- Takes the motor pinion's drive to the hollow input of a robot's base reducer.
- It sits on the input's flat face, 118 mm across: this is the datum, z upward. A pilot of 83.96 mm rises 6 mm from it, and six M5 threads lie on a 104 mm circle.
- The pinion has 18 teeth, module 2, pressure angle 20°. Its axis is 90 mm away and its teeth span z 0 to 17.
- A standing tube of 68 mm passes through the middle.
- Room: 190 mm across; a fixed ceiling lies at z 24.
- Pinion torque is 6.4 N m rated and 19.2 N m at peak, reversing often. The gear turns at up to 650 rpm in grease.
- Yearly need: 300.

The centre distance sets the teeth: 2 × 90 / 2 − 18 = 72, a 4:1 step. The 16 mm face lies wholly within the pinion's teeth.

Peak tooth force is 19.2 / 0.018 = 1,070 N. It reverses often, so I use 42CrMo4, hobbed and then hardened for wear. Each tooth is 0.08 mm thin at the pitch circle, to leave backlash.

An 84 mm bore centres the gear on the pilot, with a lead-in on the underside. Six M5 screws carry the torque by friction: at 8 kN each and friction 0.12, they hold 6 × 8,000 × 0.12 × 0.052 = 300 N m, against 77 N m at peak. Their heads sink into 10 mm counterbores, 6 mm deep, so nothing stands above the gear and 8 mm stays free under the ceiling.

CAD program (CadQuery, mm):

```python
"""Centre gear."""

import math
import cadquery as cq

CLEARANCE = {3: 3.4, 4: 4.5, 5: 5.5, 6: 6.6, 8: 9, 10: 11, 12: 13.5}
LEAD_IN = 0.5


def polar(r, angle):
    return r * math.cos(math.radians(angle)), r * math.sin(math.radians(angle))


MODULE = 2
GEAR_TEETH = 72
BACKLASH = 0.08
GEAR_WIDTH, GEAR_BORE = 16, 84
SCREW_CIRCLE, SCREW_COUNT, SCREW_SIZE, SCREW_GRIP = 104, 6, 5, 10
SCREW_SPOT = 10


def involute(teeth, module, backlash):
    """One tooth's flank from root to tip, as (radius, half angle)."""
    pitch = teeth * module / 2
    base, root, tip = pitch * math.cos(math.radians(20)), pitch - 1.25 * module, pitch + module
    unwound = lambda r: math.degrees(math.tan(a := math.acos(min(base / r, 1))) - a)
    half = 90 / teeth - math.degrees(backlash / 2 / pitch) + unwound(pitch)
    return [(r, half - unwound(r)) for r in [root + (tip - root) * k / 4 for k in range(5)]]


def gear_outline(teeth):
    flank = involute(teeth, MODULE, BACKLASH)
    (root, root_angle), (tip, _) = flank[0], flank[-1]
    outline = cq.Workplane("XY").moveTo(*polar(root, -root_angle))
    for k in range(teeth):
        mid = 360 * k / teeth
        up, down = ([polar(r, mid + s * a) for r, a in flank] for s in (-1, 1))
        outline = (
            outline.spline(up[1:], includeCurrent=True)
            .threePointArc(polar(tip, mid), down[-1])
            .spline(down[-2::-1], includeCurrent=True)
            .threePointArc(polar(root, mid + 180 / teeth), polar(root, mid + 360 / teeth - root_angle))
        )
    return outline.close()


gear = (
    gear_outline(GEAR_TEETH)
    .extrude(GEAR_WIDTH)
    .faces(">Z")
    .workplane()
    .hole(GEAR_BORE)
    .faces("<Z")
    .edges(cq.selectors.RadiusNthSelector(0))
    .chamfer(LEAD_IN)
    .faces(">Z")
    .workplane()
    .polarArray(SCREW_CIRCLE / 2, 0, 360, SCREW_COUNT)
    .cboreHole(CLEARANCE[SCREW_SIZE], SCREW_SPOT, GEAR_WIDTH - SCREW_GRIP)
)

result = gear
```
